- Carries a flat nylon mesh, 0.3 mm thick, over a pool robot's debris chamber; lifted out by hand for rinsing.
- Datum: the chamber wall's top edge. The wall is 2 mm thick, 216 x 270 mm outside, with 45 mm corners.
- A 3 mm sponge cord must seal on that edge, squeezed to 2.1 mm.
- Ten legs hold the frame down, 5.1 mm above the datum. They start 6 mm inside the wall's outer face and run outward: three on each long side, two on each end.
- Water flows upward. A clogged mesh sees 0.02 bar, about 113 N.
- Room above the datum: 16 mm where more than 82 mm from the long centreline, 23 mm elsewhere.
- Chlorinated water, daily handling.
- 30,000 a year.

The load comes from below, so I put the mesh on the underside, where pressure pushes it against the bars. Polypropylene is light, takes pool chemicals and is moulded directly over the cloth, with no separate clamping ring.

A 3 mm thick grid of 4 mm bars divides the opening into 16 panes. Across the short span stand three ribs, 15 mm above the grid in the middle and about 8 mm near the ends, where the room is lower. Each carries about 28 N over 200 mm. That is 700 N mm on a section of at least 97 mm³, some 7 MPa. Fingers grip the same ribs.

Two skirts 4.4 mm deep form a 2.9 mm groove that pinches the cord, and they straddle the chamber wall so the frame finds its place. An upright rim stiffens the edge. It stands 7.5 mm inside the wall's outer face, leaving a flat band for the ten legs.

CAD program (CadQuery, mm):

```python
"""Filter frame. Moulded over its mesh. Its groove holds the sponge cord that seals on the debris chamber's wall.
z = 0 is the frame's underside, 2.1 mm above the top edge of that wall; z points up."""

import math
import cadquery as cq

CHAMBER_W = 216
CHAMBER_L = 270
CHAMBER_R = 45
FRAME_T = 3
MESH_T = 0.3
SPONGE_D = 3
FRAME_RIM_H, FRAME_RIB_H = 8, 15


def tan(angle):
    return math.tan(math.radians(angle))


def rounded(w, l, r):
    outline = cq.Sketch().rect(w, l)
    return outline.vertices().fillet(r).reset() if r else outline


def slab(w, l, r, z0, z1, draft):
    """A rib, pad or pocket: w by l with corners r at z0, widening by its draft toward z1."""
    more = abs(z1 - z0) * tan(draft)
    start = rounded(w, l, r).moved(cq.Location((0, 0, z0)))
    end = rounded(w + 2 * more, l + 2 * more, r + more if r else 0).moved(cq.Location((0, 0, z1)))
    return cq.Workplane().placeSketch(start, end).loft(ruled=True)


def chamber_band(outer, inner, z0, z1, draft):
    """A wall whose faces lie so far outside the debris chamber's at z0, thickening by its draft toward z1."""
    out, within = (slab(CHAMBER_W + 2 * by, CHAMBER_L + 2 * by, CHAMBER_R + by, z0, z1, way) for by, way in ((outer, draft), (inner, -draft)))
    return out.cut(within)


def mesh_size():
    return CHAMBER_W - 9, CHAMBER_L - 9, CHAMBER_R - 4.5


def make_filter_mesh():
    """Nylon, 270 micron openings"""
    return cq.Workplane().placeSketch(rounded(*mesh_size())).extrude(MESH_T)


def filter_rib():
    """Deep in the middle, and as low as the rim near its ends, where there is less room above."""
    end, top, low = CHAMBER_W / 2 - 8, FRAME_T + FRAME_RIB_H, FRAME_T + FRAME_RIM_H - 0.2
    half = [(end, 0), (end, low), (78, low), (45, top)]
    profile = half + [(-x, z) for x, z in half[::-1]]
    rib = cq.Workplane("XZ").polyline(profile).close().extrude(3, both=True)
    return rib.intersect(slab(CHAMBER_W, 1.8, 0, top, FRAME_T - 0.5, 0.6))


frame = (
    cq.Workplane()
    .placeSketch(rounded(CHAMBER_W + 5, CHAMBER_L + 5, CHAMBER_R + 2.5))
    .extrude(FRAME_T)
    .cut(cq.Workplane().placeSketch(rounded(CHAMBER_W - 18, CHAMBER_L - 18, CHAMBER_R - 9)).extrude(FRAME_T))
    .union(cq.Workplane().rarray(CHAMBER_W / 4, 1, 3, 1).rect(4, CHAMBER_L - 10).extrude(FRAME_T))
    .union(cq.Workplane().rarray(1, CHAMBER_L / 4, 1, 3).rect(CHAMBER_W - 10, 4).extrude(FRAME_T))
)
for outer, inner in ((2.5, SPONGE_D / 2 - 1.05), (-SPONGE_D / 2 - 0.95, -4.2)):
    frame = frame.union(chamber_band(outer, inner, 0, -4.4, -0.6))
frame = frame.union(chamber_band(-7.5, -9, FRAME_T + FRAME_RIM_H, 0, 0.6))
for y in (-CHAMBER_L / 4, 0, CHAMBER_L / 4):  # they bear the suction on a clogged mesh, and are the frame's grip
    frame = frame.union(filter_rib().translate((0, y, 0)))
frame = frame.cut(make_filter_mesh())

result = frame
```
